- Lower of two plates, 36 mm apart, that join a drone's six arms, cargo bay and power board. 40 a year.
- Datum: aircraft centre, x lengthwise, y across.
- Four corner arms at 30, 150, 210 and 330°. Their clamps, 42 mm wide and 8 mm long, sit at radii 185 and 258, with M3 threads 10.5 mm either side of the arm. Bolt heads of 5.5 mm, 17.5 mm either side, are driven from below.
- Side arm sockets: M3 at (±20, ±179) and (±17.5, ±103). The outer ones are 50 mm wide and end at y = ±185.
- M3 spacers at (±65, ±160) and (±170, ±160); strut blocks at (±135, ±151.5); board posts at (±50, ±53). M4 bay posts at (±199.5, ±152.5).
- Side covers lie at y = ±165, open for 60 mm at the sockets.
- Leads pass down at x = ±216, y = ±30.
- 50 N of lift at radius 600 puts 284 N on an outer clamp. Landing: 121 N per post.
- Rain and dew.

The plate works mostly in its own plane, as one skin of a sandwich 36 mm deep, so thin, strong sheet suits it: 1.5 mm 7075-T6, laser cut and anodised. All features are plain cut-outs.

The edge runs at y = ±165 against the covers. A 52 mm tongue on each side reaches out to 185 under the outer socket. The corners extend to x = ±240 to carry the outer clamps, and the ends step back to 209 in the middle to let the leads down.

Screw holes are 3.2 mm for M3 and 4.2 mm for M4. The clamp bolts get 6 mm holes, so their 5.5 mm heads pass through and can be tightened with the plate in place.

Eleven windows take out weight between the load paths: one of 84 x 90 mm in the centre, two of 100 x 100 mm, and four each of 70 x 48 and 72 x 20 mm. A 36 mm web between the centre and end windows carries the board posts. Window corners are rounded by at least 8 mm.

The part in CadQuery (millimetres):

```python
"""Lower deck."""

import math
import cadquery as cq

ARMS = {"rear right": 30, "right": 90, "front right": 150, "front left": 210, "left": 270, "rear left": 330}
CORNER = (0, 2, 3, 5)
M3_CLEAR = 3.2
M4_CLEAR = 4.2
CORNER_CLAMPS = (185, 258)
CLAMP_BOLT = 17.5
SADDLE_SCREW, BOLT_WAY = 10.5, 6  # the clamp bolts are reached through this plate
SOCKET_TO = 185
SOCKET_SCREW_AT = 179
SOCKET_SCREW_Y = 20
INNER_FROM = 96
INNER_TO = 110
INNER_AT = (INNER_FROM + INNER_TO) / 2
PLATE_T = 1.5
HALF_W = 165
BAY_X = 203.5
DECK_CORNERS = ((26, SOCKET_TO), (26, HALF_W), (200, HALF_W), (218, 153), (240, 116), (240, 98), (209, 72))
LOWER_WINDOWS = ((87, 122, 70, 48), (72, 76, 72, 20))
WINDOW_R, CORNER_R = 8, 3
BAR = 10  # square bar of spacers and blocks
SPACER_X, SPACER_Y = (65, 170), HALF_W - BAR / 2
POST_W = 8
POST_X = BAY_X - POST_W / 2
POST_Y = 152.5
STRUT_X = 135
STRUT_Y = POST_Y + POST_W / 2
POWER_HOLES = (50, 53)


def four(x, y):
    return [(x, y), (-x, y), (-x, -y), (x, -y)]


def two(x, y):
    return [(x, y), (-x, y)]


def polar(angle, r, across=0):
    a = math.radians(angle)
    return r * math.cos(a) - across * math.sin(a), r * math.sin(a) + across * math.cos(a)


def windows(places, length, width, r=WINDOW_R):
    return cq.Workplane("XY").pushPoints(places).rect(length, width).extrude(PLATE_T).edges("|Z").fillet(r)


ANGLES = list(ARMS.values())
ROOT_CLAMPS = [(k, r) for k in CORNER for r in CORNER_CLAMPS]
SPACERS = [at for x in SPACER_X for at in four(x, SPACER_Y)]
STRUT_BLOCKS = four(STRUT_X, STRUT_Y - BAR / 2)
SOCKET_SCREWS = four(SOCKET_SCREW_Y, SOCKET_SCREW_AT) + four(CLAMP_BOLT, INNER_AT)


def root_holes(across):
    return [polar(ANGLES[k], r, s * across) for k, r in ROOT_CLAMPS for s in (1, -1)]


half = [*DECK_CORNERS, *((x, -y) for x, y in DECK_CORNERS[::-1])]
outline = [*half[::-1], *((-x, -y) for x, y in half[::-1])]
deck = cq.Workplane("XY").polyline(outline).close().extrude(PLATE_T).edges("|Z").fillet(CORNER_R)

for x, y, length, width in LOWER_WINDOWS:
    deck = deck.cut(windows(four(x, y), length, width))
deck = deck.cut(windows([(0, 0)], 84, 90))
deck = deck.cut(windows(two(128, 0), 100, 100, 20))

result = (
    deck.faces(">Z")
    .workplane(origin=(0, 0, 0))
    .pushPoints(SPACERS + SOCKET_SCREWS)
    .hole(M3_CLEAR)
    .pushPoints(four(*POWER_HOLES) + STRUT_BLOCKS + root_holes(SADDLE_SCREW))
    .hole(M3_CLEAR)
    .pushPoints(root_holes(CLAMP_BOLT))
    .hole(BOLT_WAY)
    .pushPoints(four(POST_X, POST_Y))
    .hole(M4_CLEAR)
)
```
